A 20 mm wide flight camera hangs between two aluminium sides whose inner faces are 22.4 mm apart. This part takes up the slack on the right. Datum: x forward, z up, in mm; depth is measured outward from the side's inner face.

- The side has a recess 1.5 deep with corners (63.6, 30.6), (75.4, 30.6), (84.7, 12.8) and (76.8, 5.6). It is backed by a web above a line through (76, 16.5) rising forward at 42°.
- Over the recess's top 2 mm, a slot goes right through the 5 mm side. Its corners are rounded, 0.9 at the top and 0.8 at the bottom.
- The camera needs 0.1 of play on this face. Its M2 screws pass at (74.2, 19.7), or 3.2 from there at 137°, and along an arc of radius 6.2 from 100° to 137°.
- An M3 screw from above may just reach the slot's roof at x 67.
- Pushed in by thumb, it must stay put while the camera is fitted.
- Yearly need: 600.

A mould would not pay at 600 a year, so the insert is printed in PA12 and dyed. It is built with the camera face down.

A pad fills the recess where the web backs it and stands 1.1 mm proud, which brings the camera face to 10.1 mm from the middle. The pad has 0.2 mm of play round its edge, so print tolerance cannot jam it.

The key in the through slot is 0.2 mm clear all round too, and has a chamfered nose to find the slot. Glue holds it, because a press fit can't be relied on. A printed size varies by about ±0.2 mm, so with ends 0.04 mm oversize the key would be anything from 0.28 mm too large for the slot to 0.12 mm too small, and the insert would jam or drop out.

With the play, 0.1 to 0.3 mm is left at each end of the key, so the insert goes in by thumb, and a smear of gel superglue on each end holds it until the camera's screws do. A full drop could creep into the screw hole at x 67. While the glue sets, two 2.2 mm drills, shank first through the two round holes, keep insert and side in line; one of them clears the insert's printed holes beforehand. Thinner pins of 2 mm would let the parts set 0.2 mm off centre, and the 2.2 mm holes would then leave an M2 screw no play.

The two holes and the arc slot are 2.2 mm wide for the M2 screws. A shallow hollow, 3.4 mm across, on top of the key clears the tip of the screw above.

CAD program (OpenSCAD, mm):

```openscad
/*
Right camera insert. Fills the cage side's inner recess and narrows the gap to the camera; its key fills the slot above the web, and is glued there by its ends.

Drawn lying down: y here is the brief's height z, and z here is the depth, outward from the side's inner face.
*/

$fn = 96;

M2_CLEAR = 2.2;
INSERT_PLAY = 0.2;  // a side, all round: a print's size varies too much for a press fit
PLATE_T = 2.4;
ARM_T = 5.0;  // two such sheets, pressed together with 0.2 of prepreg
STANDOFF_L = 25.0;
ARM_Z = PLATE_T;
REAR_Z = ARM_Z + ARM_T;
DECK_Z = REAR_Z + PLATE_T;
TOP_Z = DECK_Z + STANDOFF_L;
CORNER_R = 1.1;
CAGE_Y = 13.7;
RAIL_SCREWS = [[33.5, CAGE_Y], [67.0, CAGE_Y]];
CAGE_T = 5.0;
RAIL_Z = TOP_Z - 4.2;
CAGE_WINDOW = [[63.6, RAIL_Z, 0.9], [75.4, RAIL_Z, 0.9], [84.7, 12.8, 1.6], [76.8, 5.6, 1.6]];  // x, y, corner radius
KEY_SLOT_H = 2.0;
WEB_EDGE = [76.0, 16.5];  // a point on the web's lower edge
WEB_SLOPE = 42.0;  // and its angle
WEB_RECESS = 1.5;  // the inner recess seats the camera insert
WEB_CORNER_R = 0.8;
CAMERA_PIVOT = [74.2, 19.7];
CAMERA_HOLE_REACH = 3.2;
CAMERA_ARC_R = 6.2;
CAMERA_ARC = [100.0, 137.0];
CAGE_CHAMFER = 0.25;
CAMERA_W = 20.0;  // DJI O3 and other 20 x 20 cameras
CAMERA_PLAY = 0.2;
KEY_LEAD_IN = 0.4;
TIP_RELIEF_D = 3.4;  // under the front rail screw
TIP_RELIEF_H = 0.5;

function xy(p) = [p[0], p[1]];
function unit(v) = v / norm(v);
function step(start, length, angle) = start + length * [cos(angle), sin(angle)];

function arc(centre, r, from, to) =
    let (n = ceil(abs(to - from) * $fn / 360))
    [for (i = [0:n]) step(centre, r, from + (to - from) * i / n)];

// The point inside corner i that lies d from both of its sides.
function inward(corners, i, d) =
    let (n = len(corners),
         p = xy(corners[i]),
         u = unit(xy(corners[(i + n - 1) % n]) - p),
         v = unit(xy(corners[(i + 1) % n]) - p))
    p + (u + v) * d / abs(cross(u, v));

// Where the side from a to b crosses the line through p, as a corner of radius r.
function crossing(a, b, p, dir, r) =
    let (s = xy(a), d = xy(b) - s, q = s + d * cross(p - s, dir) / cross(d, dir))
    [q[0], q[1], r];

// The arc that rounds corner i; the corners run clockwise.
function corner_arc(corners, i) =
    let (n = len(corners),
         p = xy(corners[i]),
         r = corners[i][2],
         a = p - xy(corners[(i + n - 1) % n]),
         b = xy(corners[(i + 1) % n]) - p,
         from = atan2(a[1], a[0]) + 90,
         turn = atan2(cross(a, b), a * b))
    arc(inward(corners, i, r), r, from, from + turn);

// A face through the corners, each rounded by its own radius.
module outline(corners) {
    polygon([for (i = [0:len(corners) - 1]) each corner_arc(corners, i)]);
}

// A convex plate with its top edges chamfered.
module eased_plate(corners, height) {
    hull() {
        linear_extrude(height - KEY_LEAD_IN) outline(corners);
        linear_extrude(height) offset(delta = -KEY_LEAD_IN) outline(corners);
    }
}

// Two holes and an arc slot for the camera's M2 side screws.
module camera_holes() {
    first = CAMERA_ARC[0];
    last = CAMERA_ARC[1];
    r = M2_CLEAR / 2;
    for (p = [CAMERA_PIVOT, step(CAMERA_PIVOT, CAMERA_HOLE_REACH, last)])
        translate(p) circle(r);
    polygon(concat(
        arc(CAMERA_PIVOT, CAMERA_ARC_R + r, first + 1, last - 1),
        arc(step(CAMERA_PIVOT, CAMERA_ARC_R, last), r, last, last + 180),
        arc(CAMERA_PIVOT, CAMERA_ARC_R - r, last - 1, first + 1),
        arc(step(CAMERA_PIVOT, CAMERA_ARC_R, first), r, first + 180, first + 360)
    ));
}

// The raked window less the play, cut across into key and pad.
window = [for (i = [0:3]) concat(inward(CAGE_WINDOW, i, INSERT_PLAY), CAGE_WINDOW[i][2] - INSERT_PLAY)];
web_top = [0, RAIL_Z - KEY_SLOT_H + INSERT_PLAY];
web_dir = step([0, 0], 1, WEB_SLOPE);
key_r = WEB_CORNER_R - INSERT_PLAY;
key = [
    window[0],
    window[1],
    crossing(window[1], window[2], web_top, [1, 0], key_r),
    crossing(window[0], window[3], web_top, [1, 0], key_r)
];
pad = [
    window[0],
    window[1],
    crossing(window[1], window[2], WEB_EDGE, web_dir, CORNER_R),
    crossing(window[0], window[3], WEB_EDGE, web_dir, CORNER_R)
];
proud = CAGE_Y - CAGE_T / 2 - (CAMERA_W + CAMERA_PLAY) / 2;

difference() {
    union() {
        translate([0, 0, -proud]) eased_plate(pad, proud + WEB_RECESS);
        eased_plate(key, CAGE_T - CAGE_CHAMFER);
    }
    linear_extrude(2 * CAGE_T, center = true) camera_holes();
    translate([RAIL_SCREWS[1][0], RAIL_Z, CAGE_T / 2])
        rotate([90, 0, 0])
            cylinder(d = TIP_RELIEF_D, h = 2 * TIP_RELIEF_H, center = true);
}
```
